- Body at the lower end of a microscope lens, where side light joins the viewing path.
- Datum: lower end face, on the viewing axis.
- Below: an objective holder with a female M24 x 0.5 thread, 4.5 mm deep. Its 18 mm glass reaches 0.5 mm inside the end of a 4 mm stud.
- Above: a tube with a female M30 x 0.5 thread, 6 mm deep.
- Inside: a seat 23.95 mm across and 19 mm high, which carries a half-silvered plate. It enters from above and rests 3 mm up.
- Lamp port: M14 x 0.5 stud 3 mm long, with a 19.5 mm flange that needs a flat face; its axis crosses at 13 mm.
- Light that passes the plate must not return.
- Must pass through a 50 mm ring with the lamp port off.
- 3,000 a year.

The housing is turned from 6061 aluminium at 36.5 mm diameter, well inside the 50 mm ring, and anodised black to absorb stray light.

A 24 mm bore from above takes the seat. It stops at a floor 3 mm thick with a 15 mm opening for the view. The lower stud is bored to 19 mm, which clears the objective's glass by 0.5 mm all round.

The lamp port needs a flat, milled about 21 mm wide at 15 mm from the axis. That leaves a 3 mm wall, the length of the port's stud, so the M14 hole is threaded right through and the port seats on its flange.

Straight opposite, a shallow black cone 13.5 mm across is cut into the bore. It slopes the surface that the spent light meets, so that less of it goes straight back. The wall behind it is still 3.2 mm. The body is 38 mm long between its end faces, and both studs have thread reliefs.

The part in CadQuery (millimetres):

```python
"""Splitter housing."""

import math
import cadquery as cq

EDGE = 0.3
PITCH = 0.5


def stud(d, length):
    """A male thread that points up, relieved at its shoulder."""
    relief = max(1, round(1.3 * PITCH, 1))
    male = (
        cq.Workplane("XY", origin=(0, 0, relief))
        .circle(d / 2)
        .extrude(length - relief)
        .edges("%CIRCLE")
        .chamfer(0.7 * PITCH)
    )
    return (
        cq.Workplane("XY")
        .circle(round(d - 1.6 * PITCH, 1) / 2)
        .extrude(relief)
        .union(male)
    )


M14F, M24F, M30F = 14, 24, 30
HOUSING_H = 38
HOUSING_D, LAMP_Z, PORT_FLAT, FLAT_W, FLAT_RISE = 36.5, 13, 15, 22, 5
SPLITTER_BORE, HOUSING_FLOOR = 24, 3


def tan(degrees):
    return math.tan(math.radians(degrees))


# the stepped bore, with its edges broken
bottom, top = -4, HOUSING_H + 5
bore = (
    cq.Workplane("XZ")
    .polyline([
        (0, bottom),
        (19 / 2 + EDGE, bottom),
        (19 / 2, bottom + EDGE),
        (19 / 2, 0),
        (15 / 2 + EDGE, 0),
        (15 / 2, EDGE),
        (15 / 2, HOUSING_FLOOR - EDGE),
        (15 / 2 + EDGE, HOUSING_FLOOR),
        (SPLITTER_BORE / 2, HOUSING_FLOOR),
        (SPLITTER_BORE / 2, top - EDGE),
        (SPLITTER_BORE / 2 + EDGE, top),
        (0, top),
    ])
    .close()
    .revolve(360, (0, 0, 0), (0, 1, 0))
)

port_flat = (
    cq.Workplane("YZ", origin=(PORT_FLAT, 0, 0))
    .slot2D(2 * (LAMP_Z + FLAT_RISE) + FLAT_W, FLAT_W, 90)
    .extrude(5)
)
port = cq.Workplane("YZ", origin=(PORT_FLAT, 0, LAMP_Z)).circle(M14F / 2).extrude(-10)

# a conical light trap faces the lamp
r = (M14F - PITCH) / 2
light_trap = (
    cq.Workplane("XZ", origin=(-PORT_FLAT, 0, LAMP_Z))
    .polyline([(0, 0), (r / tan(70), r), (r / tan(70) + 5, r), (r / tan(70) + 5, 0)])
    .close()
    .revolve(360, (0, 0, 0), (1, 0, 0))
)

housing = (
    cq.Workplane("XY")
    .circle(HOUSING_D / 2)
    .extrude(HOUSING_H)
    .edges("%CIRCLE")
    .chamfer(EDGE)
    .union(stud(M24F, 4).mirror("XY"))
    .union(stud(M30F, 5).translate((0, 0, HOUSING_H)))
    .cut(bore)
    .cut(port_flat)
    .cut(port)
    .cut(light_trap)
)

result = housing
```
